At the end of a glass lifter's sliding arm, a 50 x 50 x 3 mm square tube, this piece turns off at a right angle and carries a suction pad. The pad's mounting plate is parallel to the arm, with its near face 34 mm from the arm's axis; the glass lies 70 mm from that axis. A vacuum hose of 8 mm runs inside the arm and must come out toward a port on the pad's outward side, through a grommet with a 14 mm neck. The pad's share of the pane is 690 N along the glass. Sixty are needed a year, for indoor use.

The simplest right angle between two tubes is a mitre, so I take the arm's own section, 50 x 50 x 3 mm in S355, and saw one end at 45 degrees. The walls then meet edge to edge, the corner is welded all round, and the inside stays open for the hose.

The other end is cut square, 34 mm from the arm's axis. The mitre leaves only 9 mm of wall on the inner side and 59 mm on the outer. The long outer wall has room for the hose, and it faces the port. A 14 mm hole there, level with the arm's axis, lets the hose run straight out without a bend.

The load is light: 690 N at 70 mm is 48 N m, or about 6 MPa in the full section.

The model, in CadQuery:

```python
"""Short stub."""

import cadquery as cq

SLEEVE = 60
CROSS_Y = 58
REAR_LAYER = CROSS_Y + 1.5 * SLEEVE
ARM, ARM_WALL = 50, 3
PAD_PLATE_Y = 182
GROMMET_HOLE = 14


def box_section(width, height, wall, length, plane):
    """EN 10219 hollow section: the outer corner radius is twice the wall."""
    outer = plane.rect(width, height).extrude(length).edges("|Z").fillet(2 * wall)
    inner = (
        plane.rect(width - 2 * wall, height - 2 * wall)
        .extrude(length, combine=False)
        .edges("|Z")
        .fillet(wall)
    )
    return outer.cut(inner)


STUB_L = PAD_PLATE_Y - REAR_LAYER

part = box_section(ARM, ARM, ARM_WALL, ARM + STUB_L, cq.Workplane("XY").workplane(offset=-ARM))

miter = (
    cq.Workplane("XZ")
    .polyline([(-ARM, ARM), (-ARM, -ARM), (ARM, -ARM)])
    .close()
    .extrude(ARM, both=True)
)
hole = (
    cq.Workplane("YZ")
    .workplane(offset=ARM / 2 - ARM_WALL)
    .circle(GROMMET_HOLE / 2)
    .extrude(ARM_WALL)
)  # toward the pad's port

result = part.cut(miter).cut(hole)
```
